Each arm of a washing drone ends in a round motor pod, 38 mm in radius with a 2.5 mm wall. A signal lamp inside shines out through a window in the pod's end. Close that window so that people on the ground see an even light from a wide angle, and no water gets in.

The window is 44 mm wide, measured straight across, and 13 mm high, with 5.5 mm corners. Its sides run straight outward and open by 1 degree. A small notch in its lower edge, 3.6 mm wide and 0.6 mm deep, is free for your use. Stay within 3 mm of the pod's outside. The pod gets bumped when the arms are folded. Volume: 32,000 a year.

The piece must pass light and take knocks, so it is polycarbonate, injection moulded. It fills the window with a gap of 0.1 mm all round for glue, which fixes and seals it at once.

Its back follows a 36 mm radius, just short of the wall's inner face. The front bulges to about 39.1 mm, 1.1 mm proud of the pod, so the middle is some 3 mm thick. The bulge lets light out upward and downward.

The back is frosted by a texture in the mould, which breaks up the lamp's bright spot and spreads its light; a clear piece would show the spot. Upright ribs on the front, 1.8 mm wide at 3 mm pitch and 0.4 mm high, add only a little sideways: across the width, their tops and the grooves between them run parallel to the back, so that only their low sides turn the light that way. Their sides lie along the direction in which the front leaves the mould, so they need no slide.

The gate sits on the lower edge, where the window's notch takes its stub and the glue covers it.

The model, in CadQuery:

```python
"""Lamp lens."""

import math
import cadquery as cq

POD_R = 38
LENS_W, LENS_H, LENS_Z = 44, 13, 0.5


def lens_window(inset=0.0, to=45):
    inset += 0.2
    outline = (
        cq.Sketch()
        .rect(LENS_W - 2 * inset, LENS_H - 2 * inset)
        .vertices()
        .fillet(5.5 - inset)
    )
    return (
        cq.Workplane("YZ", origin=(25, 0, LENS_Z))
        .placeSketch(outline)
        .extrude(to - 25, taper=-1)
    )


def barrel(r):
    """A ring with a crowned outside, its seam turned aft."""
    crown = 40
    slope = math.atan2(2.5, 11)
    crest = r + 1.9 - crown * (1 / math.cos(slope) - 1)
    shoulder = crest - crown * (1 - math.cos(slope))
    rise = crown * math.sin(slope)
    return (
        cq.Workplane("XZ")
        .moveTo(POD_R - 2, LENS_Z - 11)
        .lineTo(r - 0.6, LENS_Z - 11)
        .lineTo(shoulder, LENS_Z - rise)
        .threePointArc((crest, LENS_Z), (shoulder, LENS_Z + rise))
        .lineTo(r - 0.6, LENS_Z + 11)
        .lineTo(POD_R - 2, LENS_Z + 11)
        .close()
        .revolve(360, (0, 0, 0), (0, 1, 0))
        .rotate((0, 0, 0), (0, 0, 1), 180)
    )


grooves = cq.Workplane("XY").rarray(1, 3, 1, 12).box(2 * POD_R + 10, 1.2, 30)

result = (
    barrel(POD_R + 0.2)
    .cut(grooves)
    .union(barrel(POD_R - 0.2))
    .intersect(lens_window(0.1))
)
```
